The bottom piece of a vacuum gauge's sensor tube joins the customer's port to the sensor chamber and carries the whole instrument. Heights are from the sealing face.
- Port: DN 25 ISO-KF, 40 mm outside, 3 mm rim with a 15 degree taper behind it, recess 26.2 x 2.5 mm.
- Chamber: underside at 41 mm, with a 17 mm hole through its 5 mm floor; welded vacuum-tight from inside.
- Baffle: a 14.5 mm disc enters from the port and seats at 10 mm. Three spring legs point back toward the port and reach 15.8 mm across at 3.5 mm. Tweezers must free it.
- Load: 150 N sideways at 153 mm; 2 bar absolute inside.
- Heat: at most 1.2 W from a port at 70 C to a chamber at 40 C.
- It is baked at 80 C and must not contaminate coatings.
- 2,000 a year.

The side load decides the neck. With 18 mm outside and a 15 mm bore, its root sees 150 N x 147 mm / 296 mm³ = 74 MPa. The 16.95 mm spigot that enters the chamber sees 150 N x 112 mm / 185 mm³ = 91 MPa. I turn the part from 304L bar ordered to 205 MPa yield and allow 0.6 of that, 123 MPa. The 0.5 mm root fillet is estimated to peak at 150 MPa, so a load test is needed.

The 35 mm of free neck gives 0.035 m / (15 W/mK x 78 mm²) = 30 K/W, so 1 W comes up.

The baffle lies on a ledge with a 13.5 mm bore. Its legs press on the lower flank of a 0.6 mm deep groove, at 35 degrees to the axis, which pushes the disc onto the ledge but lets it slide out when pulled. The groove sits below the neck's root, where the flange is thick. Sealing face, recess and baffle seat are cut in one chucking.

CAD program (FreeCAD, mm):

```python
"""Flange."""

from math import radians, tan
import FreeCAD as App
import Part
from FreeCAD import Vector

KF_D, KF_RIM, KF_TAPER, KF_RECESS_D, KF_RECESS = 40, 3, 15, 26.2, 2.5  # DN 25 ISO-KF, ISO 2861
NECK_D = 18
NECK_FILLET = 0.5
UNIT_Z = 41
NECK_BORE, SPIGOT_D, WELD_PLAY = 15, 17, 0.05
CHAMBER_FLOOR = 5
BAFFLE_Z = 10
LEDGE_BORE, LEDGE_H = 13.5, 2  # the baffle's seat
CATCH_Z, CATCH_W, CATCH_DEEP, CATCH_ANGLE = 4, 2.1, 0.6, 35  # groove for its legs, below the root of the neck

neck, spigot, top = NECK_D / 2, (SPIGOT_D - WELD_PLAY) / 2, UNIT_Z + CHAMBER_FLOOR
root = (neck, KF_RIM + (KF_D / 2 - neck) * tan(radians(KF_TAPER)))
bore = NECK_BORE / 2
catch_floor = CATCH_W / 2 - CATCH_DEEP / tan(radians(CATCH_ANGLE))  # half its width

half = [
    (KF_RECESS_D / 2, 0),
    (KF_D / 2 - 0.2, 0),
    (KF_D / 2, 0.2),
    (KF_D / 2, KF_RIM),
    root,
    (neck, UNIT_Z),
    (spigot, UNIT_Z),
    (spigot, top),
    (bore, top),
    (bore, BAFFLE_Z + LEDGE_H),
    (LEDGE_BORE / 2, BAFFLE_Z + LEDGE_H),
    (LEDGE_BORE / 2, BAFFLE_Z),
    (bore, BAFFLE_Z),
    (bore, CATCH_Z + CATCH_W / 2),
    (bore + CATCH_DEEP, CATCH_Z + catch_floor),
    (bore + CATCH_DEEP, CATCH_Z - catch_floor),
    (bore, CATCH_Z - CATCH_W / 2),
    (bore, KF_RECESS),
    (KF_RECESS_D / 2, KF_RECESS),  # takes the centring ring
]
wire = Part.makePolygon([Vector(x, 0, z) for x, z in half + half[:1]])
flange = Part.Face(wire).revolve(Vector(0, 0, 0), Vector(0, 0, 1), 360)

root_edges = [e for e in flange.Edges
              if isinstance(e.Curve, Part.Circle) and abs(e.CenterOfMass.z - root[1]) < 1e-3]
flange = flange.makeFillet(NECK_FILLET, root_edges)

result = flange
Part.show(result)
```
